Beside the wearer's right shoulder, this part holds out a 1.3 kg shoulder shield, which hangs by a closed fabric sleeve of 18 mm bore, 310 mm deep. The part is fixed to a steel chest plate whose side faces outward and is turned back 37 degrees in plan. The plate has two M5 threads 28 mm apart in plan, the outer one 14 mm higher. A 4 mm apron lies over the plate, with 5 mm spacers through it at the screws. From a point 126 mm in plan beyond the outer screw, on the same rising line, the part must run straight back and up at 40 degrees, for 200 mm. Staff will grab its end, so allow for 100 N there. It is wiped with disinfectant. Annual need: 150.

A fabric sleeve slides best over a plain round rod, so the arm is one 12.7 mm bar with a single 45-degree bend of 63.5 mm radius. From the outer screw to the tip there is about 338 mm of rod, enough for the 310 mm sleeve. The tip is chamfered so that it does not catch the cloth.

The weakest section is at the outer screw hole, where 5.5 mm is drilled through the bar. A pull straight away from the plate, 100 N at the tip, 283 mm out, gives 28,300 / 74 = 382 MPa in bending, with some twist besides. The tip is also set back 122 mm from the hole, square to the plate, so a pull that leans outward along the bar is worse: its lever is √(283² + 122²) = 308 mm, which gives 30,800 / 74 = 416 MPa. Mild steel yields at 235 MPa and would take a set. I use 42CrMo4, bought quenched and tempered, bent cold and painted.

The rod's straight inner end lies along the rising line of the threads, so two plain cross holes are all the fixing it needs.

The model, in CadQuery:

```python
"""Right arm. The origin is off the part, in the shield's middle plane: x runs to the wearer's left, y back and z up.

The middle of the outer screw hole is at (-200, -26, -19).
"""

import cadquery as cq
from math import atan, cos, degrees, radians, sin, tan

CLEAR = {3: 3.4, 4: 4.5, 5: 5.5, 6: 6.6, 8: 9, 10: 11}

TUBE_D = 25.4
BEND_R = 63.5
YOKE_Y = -34
TILT = 40
YOKE_FRONT = 142
SHEET_T = 4.76
WING, WING_RISE = degrees(atan(cos(radians(TILT)))), sin(radians(TILT)) / (1 + cos(radians(TILT)) ** 2) ** 0.5
FABRIC_T, LEAD_T = 0.5, 3  # lead vinyl of 4.3 g/cm3 and 1 mm lead equivalent, between two plies of washable nylon
CHEST_R = 40
CLOTH_T = LEAD_T + 2 * FABRIC_T
CHEST_FLAT = YOKE_FRONT - (CHEST_R - TUBE_D / 2) * tan(radians(WING / 2))
ARM_D, ARM_FROM, ARM_BEND, ARM_TIP, ARM_SCREWS = 12.7, -12, 168, 200, [(w, -40 + w * WING_RISE) for w in (14, 42)]


def bent(points, d, radius):
    start, bend, end = points
    first, second = bend - start, end - bend
    angle = first.getAngle(second)
    setback = radius * tan(angle / 2)
    path = (
        cq.Workplane(cq.Plane(origin=start, xDir=first, normal=first.cross(second)))
        .lineTo(first.Length - setback, 0)
        .tangentArcPoint((setback * (1 + cos(angle)), setback * sin(angle)))
        .lineTo(first.Length + second.Length * cos(angle), second.Length * sin(angle))
    )
    return cq.Workplane(cq.Plane(origin=start, normal=first)).circle(d / 2).sweep(path)


def on_wing(side, along, height, out):
    """A place on the chest plate's wing, facing outward."""
    turn = cq.Location((side * CHEST_FLAT, YOKE_Y - TUBE_D / 2 + CHEST_R, 0), (0, 0, 1), side * WING)
    return turn * cq.Location(cq.Plane(origin=(side * along, -CHEST_R - SHEET_T - out, height), normal=(0, -1, 0)))


def arm_path(side):
    along, height = ARM_SCREWS[0]
    start, bend = [
        cq.Vector(*on_wing(side, s, height + (s - along) * WING_RISE, CLOTH_T + 1 + ARM_D / 2).toTuple()[0])
        for s in (ARM_FROM, ARM_BEND)
    ]
    return [start, bend, bend + cq.Vector(0, cos(radians(TILT)), sin(radians(TILT))) * ARM_TIP]


side = -1

arm = bent(arm_path(side), ARM_D, BEND_R).faces("%PLANE").edges().chamfer(1.5)
for s, y in ARM_SCREWS:
    place = on_wing(side, s, y, CLOTH_T + 1 + ARM_D / 2)
    arm = arm.cut(cq.Workplane(cq.Plane(place)).circle(CLEAR[5] / 2).extrude(ARM_D, both=True))

result = arm
```
